Beside a vehicle's turntable a small gear drives the table's ring gear. It needs a cover against dust and fingers, which rises 56 mm with the table through a hole in the bodywork.

Datum: table's axis; heights from the lifting frame's top face, mm.

- Small gear: 110 across, at (222,−247); its washer and screw end at 46. A hex key must reach that screw without removing the cover.
- Table: radius 287, and the gears mesh on that side.
- Frame: M6 thread at (283,−268), on a post 42 high. Three 6 mm pegs, 6 high, at (200,−301), (342,−230) and (315,−194) locate the cover from inside.
- Hole in the bodywork, corners: (116,−260), (166,−310), (318,−310), (358,−266), (358,−184), (293,−184), (249,−140).
- Cover and hole shift against each other along x: up to 2.7 mm as the table rises, and up to about 6 mm when the hinged chassis tips by 3°.
- With the table down, nothing may stand above the surrounding deck, which is 53 high near the gear and falls outward by 2°.
- 50,000 a year, in the body's colour.

The cap is a light shell in full view, so it is moulded in PC-ABS in the body's colour, with a 3 mm wall.

Its outline follows the bodywork's hole with at least 2 mm of gap, since it passes through on every lift, and with about 9 mm along x, where the two shift against each other. The top slopes 2° with the deck and lies 1 mm below it. That leaves 2.1 mm over the outer edge of the gear's 40 mm washer.

The side toward the table is open for the gears to mesh. It is cut to a radius of 294 mm at the top, 7 mm clear of the table, and the cut leans 3° so that the mould's halves shut without rubbing.

The three pegs, 6.6 mm thick at the foot, leave 0.3 mm to the walls inside and place the cap, so one M6 screw is enough. It sits in a 13 mm well that brings its head about level with the top. A 28 mm hole above the gear admits the key. Inside corners are rounded by 0.8 to 1.5 mm.

CAD program (CadQuery, mm):

```python
"""Motor cap. Rises with the table; its hole lets a key reach the pinion's screw. z = 0 is the floor; the frame's top face lies at z = 142."""

import math
import cadquery as cq


def tan(angle):
    return math.tan(math.radians(angle))


def polar(radius, angle, about=(0, 0)):
    return about[0] + radius * math.cos(math.radians(angle)), about[1] + radius * math.sin(math.radians(angle))


CLEAR = {3: 3.4, 4: 4.5, 5: 5.5, 6: 6.6, 8: 9}  # ISO 273 medium
SHUT_OFF, ROOT_R = 3, 0.8  # lean of faces on which a die's halves meet; fillet at the roots of moulded ribs, bosses and feet
HEIGHT = 197.7
DECK_Z, DECK_FALL, OPENING_R = 196, 2, 299
CAP_OUTLINE = [(126, -260), (173, -307, 5), (311, -307, 18), (348, -266, 18), (348, -188, 6), (287, -188, 12), (239, -140)]
CAP_SCREW, CAP_WALL, CAP_SEAT_Z, CAP_HOLE_D = (283, -268), 3, 184, 28
SEAT_T = 3
WELL_D = 13
MODULE = 2.5
GEAR_TEETH = 224
PINION_TEETH = 42
PINION_ANGLE = -48
PINION_AT = polar(MODULE * (GEAR_TEETH + PINION_TEETH) / 2, PINION_ANGLE)
FRAME_Z = 134
FRAME_T = 8


def outline(corners, z, grow):
    """A face at z through corners (x, y) or (x, y, radius), counterclockwise, its sides moved out by grow."""
    points = [cq.Vector(*corner[:2], z) for corner in corners]
    wire = cq.Wire.makePolygon(points, close=True).offset2D(grow, "intersection")[0]
    face = cq.Face.makeFromWires(wire)
    for i, corner in enumerate(corners):
        if len(corner) > 2:
            point, after = points[i], points[(i + 1) % len(points)]
            turn = (point - points[i - 1]).cross(after - point).z
            radius = corner[2] + (grow if turn > 0 else -grow)  # an inner corner tightens as the outline grows
            vertex = min(face.Vertices(), key=lambda v: (v.Center() - point).Length)
            face = face.fillet2D(radius, [vertex])
    return face


def rod(d, z0, z1, at, lean):
    """A round rod of diameter d at z0, drawn to z1; its side leans in by that angle on the way."""
    height = z1 - z0
    return cq.Solid.makeCone(
        d / 2, d / 2 - abs(height) * tan(lean), abs(height), cq.Vector(*at, z0), cq.Vector(0, 0, height)
    )


def deck_z(radius):
    return DECK_Z - (radius - OPENING_R) * tan(DECK_FALL)


def under_deck(drop):
    return (
        cq.Workplane("XZ")
        .polyline([(0, 0), (500, 0), (500, deck_z(500) - drop), (200, deck_z(200) - drop), (0, deck_z(200) - drop)])
        .close()
        .revolve(360, (0, 0, 0), (0, 1, 0))
    )


def screw_well(at, floor):
    return rod(WELL_D, floor + SEAT_T, HEIGHT + 3, at, -5)


def screw_boss(at, floor):
    return rod(WELL_D + 5, floor, HEIGHT + 3, at, -5)


def cap_body(inset=0):
    """The outline holds at HEIGHT + 2; the sides lean out by 0.6 degrees on the way down."""
    bottom = FRAME_Z + FRAME_T - inset
    height = HEIGHT + 2 - bottom
    face = outline(CAP_OUTLINE, bottom, height * tan(0.6) - inset)
    body = cq.Workplane("XY").add(face).extrude(height, taper=0.6).intersect(under_deck(1 + inset))
    if inset:
        body = body.faces(">Z").edges().fillet(inset / 2)
    return body


def cap_outside():
    return cap_body().cut(screw_well(CAP_SCREW, CAP_SEAT_Z))


# the boss's root, where it meets the underside of the deck
boss_root = cq.selectors.BoxSelector(
    (CAP_SCREW[0] - WELL_D, CAP_SCREW[1] - WELL_D, CAP_SEAT_Z + 1),
    (CAP_SCREW[0] + WELL_D, CAP_SCREW[1] + WELL_D, HEIGHT),
    boundingbox=True,
)
room = cap_body(CAP_WALL).cut(screw_boss(CAP_SCREW, CAP_SEAT_Z)).edges(boss_root).fillet(ROOT_R)

screw_hole = cq.Workplane("XY", origin=(*CAP_SCREW, 180)).circle(CLEAR[6] / 2).extrude(HEIGHT - 180)
cap = (
    cap_outside()
    .cut(room)
    .cut(rod(2 * OPENING_R - 10, HEIGHT, FRAME_Z, (0, 0), -SHUT_OFF))
    .cut(rod(CAP_HOLE_D, HEIGHT, 180, PINION_AT, -2))
    .cut(screw_hole)
)

result = cap
```
